Fitted to the nose of a cylinder's ram, this tip pushes a machining spindle's hollow drawbar with 46 kN a million times, and with 77 kN in a proof test, and passes cleaning air into it. Its end must be settable with a spanner, at rest, from 34 to 40 mm beyond the cylinder's mounting face; the ram's nose stands 8 mm beyond that face and has an M16 × 1.5 thread 16.5 mm long in a hole 19 mm deep, where two 2.2 mm air holes open in the wall 17.75 mm down. A lock ring with the same thread, and its screw heads, fill the space from 9.5 to 22.1 mm beyond the mounting face, and the yearly need is 3,000.

Strength at the smallest section decides the material. Behind the head, a 13.8 mm neck lets the threading tool run out, and with the 5 mm air hole it leaves 130 mm². At 77 kN that is about 590 MPa, so the striker is turned from 42CrMo4 hexagon bar tempered to 750 MPa yield. The part is blackened.

The length is 44 mm. At the 40 mm setting 12 mm stays in the ram, and at 34 mm the end stops 1 mm short of the hole's floor. The head is a 19 mm hexagon only 5.5 mm thick, so at 34 mm its back still clears the lock ring's screw heads by 6.4 mm.

Two points need a test: the 11 mm of full thread left at the 40 mm setting, under 77 kN, and the blow at 34 mm, where the striker's end partly covers the air holes.

The model, in build123d:

```python
"""Striker. z = 0 is the end that pushes the drawbar, 34 to 40 beyond the mounting face; z runs back into the ram."""

from collections import namedtuple
from build123d import *

Thread = namedtuple("Thread", "d pitch core")
M16 = Thread(16, 1.5, 14.5)
LEAD = 1
O_WIDE = 3.15
STRIKER_AF, STRIKER_HEAD, STRIKER_HOLE, STRIKER_CORNERS = 19, 5.5, 5, 21
STRIKER_L, STRIKER_BEVEL, NECK_D, NECK_W = 44, 1.5, 13.8, 3.15  # 12 stay in the ram at full reach
Z = Vector(0, 0, 1)


def boss(d, z0, z1, mode=Mode.ADD):
    with Locations((0, 0, (z0 + z1) / 2)):
        Cylinder(d / 2, abs(z1 - z0), mode=mode)


def bore(d, z0, z1):
    boss(d, z0, z1, Mode.SUBTRACT)


def turned(*points, mode=Mode.ADD):
    """A half section of (diameter, z), revolved."""
    with BuildSketch(Plane.XZ) as half:
        Polygon(*[(d / 2, z) for d, z in points], align=None)
    revolve(half.sketch, Axis.Z, mode=mode)


def groove(d0, d1, z, wide=O_WIDE):
    turned((d0, z), (d1, z), (d1, z + wide), (d0, z + wide), mode=Mode.SUBTRACT)


def hexagon(af, z0, z1, mode=Mode.ADD):
    with BuildSketch(Plane.XY.offset(z0)) as flats:
        RegularPolygon(af / 2, 6, major_radius=False)
    add(extrude(flats.sketch, z1 - z0, mode=Mode.PRIVATE), mode=mode)


def rims(*circles):
    """The round edges about the axis at these (diameter, z)."""
    return [e for e in edges().filter_by(GeomType.CIRCLE) for d, z in circles
            if abs(e.radius - d / 2) < 0.001 and (e.arc_center - Z * z).length < 0.001]


with BuildPart() as striker:
    boss(STRIKER_CORNERS, 0, STRIKER_HEAD)
    chamfer(rims((STRIKER_CORNERS, 0)), STRIKER_BEVEL)
    hexagon(STRIKER_AF, 0, STRIKER_HEAD, Mode.INTERSECT)
    boss(M16.d, STRIKER_HEAD, STRIKER_L)
    groove(NECK_D, M16.d, STRIKER_HEAD, NECK_W)
    chamfer(rims((M16.d, STRIKER_L)), LEAD)
    bore(STRIKER_HOLE, 0, STRIKER_L)

result = striker.part
```
